The arm reaches from a sprung post over a V-shaped trough and presses a syringe barrel into it. Datum: post axis and the arm's resting face.

An M5 stud passes through the arm, and a knob with a 12 mm foot pinches it down. A push-in rubber bumper, 9 mm high, presses 28.5 mm out. It fits a 5 mm hole in 1.5 mm material, and its seat must lie 12.5 mm below the datum face to reach thin barrels. For thick barrels the user turns the arm over and refits the bumper from the other side.

The trough's block has its top 8.5 mm below the datum. When the arm is parked to the rear, the block's edge is 11.5 mm from the post; in use, the trough's 45° flank starts 9.5 mm from it. The bumper pushes back with up to 22 N. Wiped with 70% ethanol; 1,000 a year.

The bumper's groove asks for 1.5 mm material, and the offset asks for a step, so this is a strip of sheet, laser cut and bent. I choose S355 steel, 21 mm wide, powder coated black. At the stud hole the load gives 22 × 28.5 / 5.9 = 106 MPa, under a third of yield.

The step has to miss the block in both positions. Its near face is 13 mm from the post, which clears the block's edge by at least 1.5 mm when the arm points straight back. In use, the rounded outside of the lower bend clears the flank by almost 1 mm.

All bends have a 1.5 mm inside radius, one thickness. The end turns up by 7.5 mm, with rounded corners. With the arm turned over, this lip hangs down, but the refitted bumper still reaches 1.5 mm lower. The post end is a half round about the 5.3 mm stud hole.

The model, in build123d:

```python
"""Clamp arm."""

from build123d import *

POST_X = -28.5
ARM_T, ARM_W, ARM_STEP, ARM_DROP, ARM_REACH, ARM_TIP, ARM_TIP_R = 1.5, 21, 14.5, 12.5, 38.5, 7.5, 3
ARM_LINE = [(-ARM_W / 2, ARM_T), (ARM_STEP, ARM_T), (ARM_STEP, ARM_T - ARM_DROP), (ARM_REACH, ARM_T - ARM_DROP), (ARM_REACH, ARM_T - ARM_DROP + ARM_TIP)]
ARM_RADII = [2 * ARM_T, ARM_T, ARM_T]
ARM_HOLE = 5.3
BUMPER_HOLE = 5


def folded(line, radii, t):
    """The section of a folded sheet: one face follows the line, the metal lies to its right."""
    with BuildSketch(Plane.XZ) as section:
        with BuildLine():
            FilletPolyline(*line, radius=radii)
            offset(amount=t, side=Side.RIGHT)
        make_face()
    return section.sketch


with BuildPart() as arm:
    extrude(folded(ARM_LINE, ARM_RADII, ARM_T), ARM_W / 2, both=True)
    fillet(arm.edges().filter_by(Axis.X).group_by(Axis.X)[-1].group_by(Axis.Z)[-1], ARM_TIP_R)
    with BuildSketch():
        Rectangle(ARM_W, ARM_W, align=(Align.MAX, Align.CENTER))
        Circle(ARM_W / 2, mode=Mode.SUBTRACT)
        Circle(ARM_HOLE / 2)
        with Locations((-POST_X, 0)):
            Circle(BUMPER_HOLE / 2)
    extrude(amount=ARM_DROP, both=True, mode=Mode.SUBTRACT)

result = arm.part
```
